This part joins a drone's folding arm to two frame plates whose inner faces lie at z = ±17.5 mm; x runs outward from the pivot and z up from the arm's axis, and M3 screws come through both plates at x = -45 and -20, y = ±11.5, and reach 6 mm into the part. The arm turns 87° down on a 5 mm pin at z = -2; its forked tail, 16.8 mm wide over the bushes, reaches x = -18.5 with its underside at z = -7, and its 24 mm collar starts at x = 8. A 5 mm lock pin at z = 8.5 slides from x = -15 to -21, pushed by a 4 mm plunger whose spring seats at x = -44; leads pass a snap bush for a 9 mm hole in a 6 mm wall at z = -3, the pivot's head and washer stand 29.2 mm apart, and the part must stop the arm against 3.2 N m of lift, outdoors, 800 a year.

The part is both hinge and stop, so I mill it in one piece from 6061-T6 and anodise it. It is 29 mm wide, inside the 29.2 mm between pivot head and washer. A 17 mm fork leaves 0.2 mm side play and two 6 mm cheeks, thick enough for M3 holes along their middles. The upper two holes at x = -20 open into the lock pin's slots 6.4 mm down; the screws end 0.4 mm above the slots, and longer ones would block the pin.

A bridge between the cheeks, from x = -23 to -14, has its top at z = -7. The tail presses on it about 16 mm from the pivot, with 200 N. The bridge is 9 × 10.5 mm over a 17 mm span, so even with all the load at its middle it would see only about 5 MPa. The cheeks' undersides slope 5° and meet the collar at the folded end.

Slots 11 × 5.2 mm give the lock pin its 6 mm and stop it at both ends. The 6 mm back wall seats the spring and holds the bush. The fork's mouth is flared by 0.8 mm to lead the tail in. Each cheek also has a 15 × 14 mm window.

The part in CadQuery (millimetres):

```python
"""Hinge bracket."""

import math
import cadquery as cq

M3 = 3
M3_CORE = 2.5
TAP_DEPTH, CORE_DEPTH = 7, 9  # M3 holes, blind but for the upper two at x = -20, which open into the lock pin's slots
PLATE_GAP = 35
PIVOT_Z = -2
PIN_D = 5
BRACKET_BACK, BRACKET_WALL, BRACKET_W, FORK_W = -50, 6, 29, 17
BRACKET_FOOT, BRIDGE_L, FORK_CORNER = -14, 9, 4.5
NOSE_R, NOSE_TOP, NOSE_CHAMFER, NOSE_ROOT, NOSE_SLOPE = 7.8, 13.5, 4, 3.5, 5
BRACKET_SCREWS = [(x, y) for x in (-45, -20) for y in (-11.5, 11.5)]
CHEEK_WINDOW, CHEEK_WINDOW_AT, CHEEK_WINDOW_R = (15, 14), (-32.5, -4), 3.5
NOSE_HOLE, NOSE_HOLE_Z = 3, 6.5
CABLE_HOLE = 9
CABLE_HOLE_Z = -3
LOCK_X, LOCK_Z, LOCK_TRAVEL, LOCK_SLOT = -15, 8.5, 6, 5.2  # the slot's ends stop the lock pin
TAIL_LOW = -7
PLUNGER_GUIDE = 4.2


def polar(r, angle):
    return r * math.cos(math.radians(angle)), r * math.sin(math.radians(angle))


def tan(angle):
    return math.tan(math.radians(angle))


def blind_m3():
    """The upper face's screw holes."""
    return (
        cq.Workplane("XY", origin=(0, 0, PLATE_GAP / 2))
        .pushPoints(BRACKET_SCREWS).circle(M3 / 2).extrude(-TAP_DEPTH)
        .pushPoints(BRACKET_SCREWS).circle(M3_CORE / 2).extrude(-CORE_DEPTH)
    )


def bracket_profile():
    """The cheeks' outline in x and z."""
    top, root = PLATE_GAP / 2, PIVOT_Z - NOSE_R / math.cos(math.radians(NOSE_SLOPE)) + BRACKET_FOOT * tan(NOSE_SLOPE)
    heel_x, heel_z = polar(NOSE_R, NOSE_SLOPE - 90)
    mid_x, mid_z = polar(NOSE_R, (NOSE_SLOPE - 90) / 2)
    return (
        cq.Workplane("XZ")
        .moveTo(NOSE_R, PIVOT_Z)
        .lineTo(NOSE_R, NOSE_TOP - NOSE_CHAMFER)
        .lineTo(NOSE_R - NOSE_CHAMFER, NOSE_TOP)
        .lineTo(BRACKET_FOOT, NOSE_TOP)
        .lineTo(BRACKET_FOOT, top)
        .lineTo(BRACKET_BACK, top)
        .lineTo(BRACKET_BACK, -top)
        .lineTo(BRACKET_FOOT, -top)
        .lineTo(BRACKET_FOOT, root)
        .lineTo(heel_x, PIVOT_Z + heel_z)
        .threePointArc((mid_x, PIVOT_Z + mid_z), (NOSE_R, PIVOT_Z))
        .close()
    )


def fork_pocket(start, end, low, height):
    return (
        cq.Workplane("XY", origin=((start + end) / 2, 0, low))
        .rect(end - start, FORK_W)
        .extrude(height)
        .edges("|Z").fillet(FORK_CORNER)
    )


FORK_START, FORK_OUT, FORK_FLARE = BRACKET_BACK + BRACKET_WALL, NOSE_R + 10, 0.8

bracket = (
    bracket_profile()
    .extrude(BRACKET_W / 2, both=True)
    .edges("|Y")
    .filter(lambda e: abs(e.Center().x - BRACKET_FOOT) < 0.01 and abs(e.Center().z) < PLATE_GAP / 2 - 1)
    .fillet(NOSE_ROOT)
)

bracket = bracket.cut(fork_pocket(FORK_START, FORK_OUT, TAIL_LOW, PLATE_GAP))
for start, end in ((FORK_START, BRACKET_FOOT - BRIDGE_L), (BRACKET_FOOT, FORK_OUT)):  # the bridge between them is the arm's upper stop
    bracket = bracket.cut(fork_pocket(start, end, -PLATE_GAP, 2 * PLATE_GAP))

# lead-in for the arm's tail
flare = (
    cq.Workplane("XY")
    .polyline([(NOSE_R - FORK_FLARE, -FORK_W / 2), (NOSE_R, -FORK_W / 2 - FORK_FLARE), (NOSE_R, FORK_W / 2 + FORK_FLARE), (NOSE_R - FORK_FLARE, FORK_W / 2)])
    .close()
    .extrude(PLATE_GAP, both=True)
)
bracket = bracket.cut(flare)

cheek_window = (
    cq.Workplane("XZ")
    .center(*CHEEK_WINDOW_AT)
    .rect(*CHEEK_WINDOW)
    .extrude(BRACKET_W, both=True)
    .edges("|Y").fillet(CHEEK_WINDOW_R)
)
lock_slot = (
    cq.Workplane("XZ")
    .center(LOCK_X - LOCK_TRAVEL / 2, LOCK_Z)
    .slot2D(LOCK_TRAVEL + PIN_D, LOCK_SLOT)
    .extrude(BRACKET_W, both=True)
)
bracket = bracket.cut(cheek_window).cut(lock_slot)

pin_holes = (
    cq.Workplane("XZ")
    .pushPoints([(0, PIVOT_Z)]).circle(PIN_D / 2)
    .pushPoints([(0, NOSE_HOLE_Z)]).circle(NOSE_HOLE / 2)
    .extrude(BRACKET_W, both=True)
)
bracket = bracket.cut(pin_holes)

back_holes = (
    cq.Workplane("YZ", origin=(BRACKET_BACK, 0, 0))
    .pushPoints([(0, CABLE_HOLE_Z)]).circle(CABLE_HOLE / 2)
    .pushPoints([(0, LOCK_Z)]).circle(PLUNGER_GUIDE / 2)
    .extrude(BRACKET_WALL + 1)
)
bracket = bracket.cut(back_holes)

screw_holes = blind_m3()
bracket = bracket.cut(screw_holes).cut(screw_holes.mirror("XY"))

result = bracket
```
